This part closes the top of a round motor pod and carries the motor. Take the pod's axis and top face as datum.

The pod has a 79 mm bore, plain for the first 5.5 mm, and is 82 mm outside. Four M3 screws come up through it from below, on a 35 mm radius at 45, 135, 225 and 315 degrees, and end in this part. The motor's base is 68 mm across, with four M4 threads on a 25 x 25 mm square, 6.5 mm deep, reached from below. The motor's leads come down at x = 2, y = -20.5 mm, and their round plug of 14 mm has to pass there.

Thrust is up to 89 N upward, and torque up to 3 N m. The motor runs warm, and rain falls on the joint. Keep it light: it sits at the end of a long arm. We need 360 a year.

The mount must centre the motor on the pod, take small screw loads and weigh little. 6061-T6 is light, conducts the motor's heat and turns well. The round form comes off the lathe; the pocket and holes follow on the mill.

- **Centring:** a 78.9 mm spigot, 2 mm deep, enters the 79 mm bore. An 88 mm rim rests on the pod's edge, bedded in silicone sealant against the rain. The motor's base is bedded on the plate likewise.
- **Weight:** the underside is pocketed to 74 mm, which leaves a plate of 2.5 mm. That is enough: 3 N m on four screws at 17.7 mm is 3,000 / (4 x 17.7) = 42 N each.
- **Pod screws:** the pocket leaves a rib at each of the four, so the M3 thread has the full 6.5 mm of height. It opens on top at the edge of the motor's base, partly under it, so the screws are set in threadlocker, which also shuts the thread to the rain.
- **Motor screws:** 4.5 mm clearance holes on the 25 mm square, with the heads in the pocket. The motor's threads go right through its base, so these screws are set in threadlocker too.
- **Plug:** a 16 mm hole lets the 14 mm plug through. It still leaves about 3 mm of metal to the nearest motor screw. A slit rubber grommet, pressed in round the leads, then keeps them off the hole's edge and stops rain that comes down through the motor.

The model, in build123d:

```python
"""Motor mount."""

from math import acos, cos, degrees, radians, sin
from build123d import *

SIDES = (1, -1)
CORNERS = [(1, -1), (1, 1), (-1, 1), (-1, -1)]
CLEAR = {3: 3.4, 4: 4.5, 5: 5.5}
POD_BORE = 79
RIM_D = 88
RIM_T = 4.5
POD_SCREW_R = 35
POD_ANGLES, RIB_R, RIB_FILLET = (45, 135, 225, 315), 3.5, 6.5
MOTOR_PATTERN = 25
PHASE_LOOP = 20.5
PHASE_WAY = 16
CUT = Mode.SUBTRACT


def rods(d, spots, z0, z1, mode=Mode.ADD, on=Plane.XY):
    """A pattern of round bosses or holes."""
    with BuildSketch(on.offset(z0)) as s:
        with Locations(*spots):
            Circle(d / 2)
    extrude(s.sketch, z1 - z0, dir=on.z_dir, mode=mode)


def outline(points, on=Plane.XY):
    """A polygon; a third number rounds that corner."""
    with BuildSketch(on) as s:
        with BuildLine():
            Polyline(*[point[:2] for point in points], close=True)
        make_face()
        for x, y, r in [point for point in points if len(point) == 3]:
            fillet(s.vertices().sort_by_distance((x, y, 0))[0], r)
    return s.sketch


def turned(profile, axis=Axis.Z, mode=Mode.ADD):
    """A revolve of (diameter, place along the axis) points."""
    points = [(d / 2, at, *r) if axis == Axis.Z else (at, d / 2, *r) for d, at, *r in profile]
    revolve(outline(points, Plane.XZ), axis, mode=mode)


def four(x, y):
    return [(sx * x, sy * y) for sx, sy in CORNERS]


def polar(r, angle, across=0):
    a = radians(angle)
    return r * cos(a) - across * sin(a), r * sin(a) + across * cos(a)


POD_SPOTS = [polar(POD_SCREW_R, a) for a in POD_ANGLES]
MOTOR_SPOTS = four(MOTOR_PATTERN / 2, MOTOR_PATTERN / 2)
PHASE_EXIT = (2, -PHASE_LOOP)


def ribbed_room(d, z=0):
    """A round recess that leaves a rib at each of the pod's four screws."""
    wall, centres = d / 2, d / 2 - RIB_FILLET
    half = degrees(acos((POD_SCREW_R**2 + centres**2 - (RIB_R + RIB_FILLET) ** 2) / (2 * POD_SCREW_R * centres)))
    with BuildSketch(Plane.XY.offset(z)) as sketch:
        with BuildLine():
            for a in POD_ANGLES:
                rib, flanks = Vector(polar(POD_SCREW_R, a)), []
                for s in SIDES:
                    flanks.append(rib + (Vector(polar(centres, a + s * half)) - rib).normalized() * RIB_R)
                    RadiusArc(flanks[-1], polar(wall, a + s * half), -s * RIB_FILLET)
                ThreePointArc(flanks[0], polar(POD_SCREW_R - RIB_R, a), flanks[1])
                CenterArc((0, 0), wall, a + half, 90 - 2 * half)
        make_face()
    return sketch.sketch


SPIGOT_D = POD_BORE - 0.1
MOUNT_OUTSIDE = [(SPIGOT_D - 1, -2), (SPIGOT_D, -1.5), (SPIGOT_D, 0), (RIM_D - 1, 0), (RIM_D, 0.5), (RIM_D, RIM_T, 2.5), (RIM_D - 6, RIM_T)]
RECESS_D, MOUNT_T = 74, 2.5

with BuildPart() as p:
    turned([*MOUNT_OUTSIDE, (0, RIM_T), (0, -2)])
    extrude(ribbed_room(RECESS_D, RIM_T - MOUNT_T), -RIM_T, mode=CUT)
    rods(CLEAR[4], MOTOR_SPOTS, 0, RIM_T, CUT)  # motor base: four M4 on 25 x 25
    rods(PHASE_WAY, [PHASE_EXIT], 0, RIM_T, CUT)  # passes the phase plug
    rods(3, POD_SPOTS, -2, RIM_T, CUT)

result = p.part
```
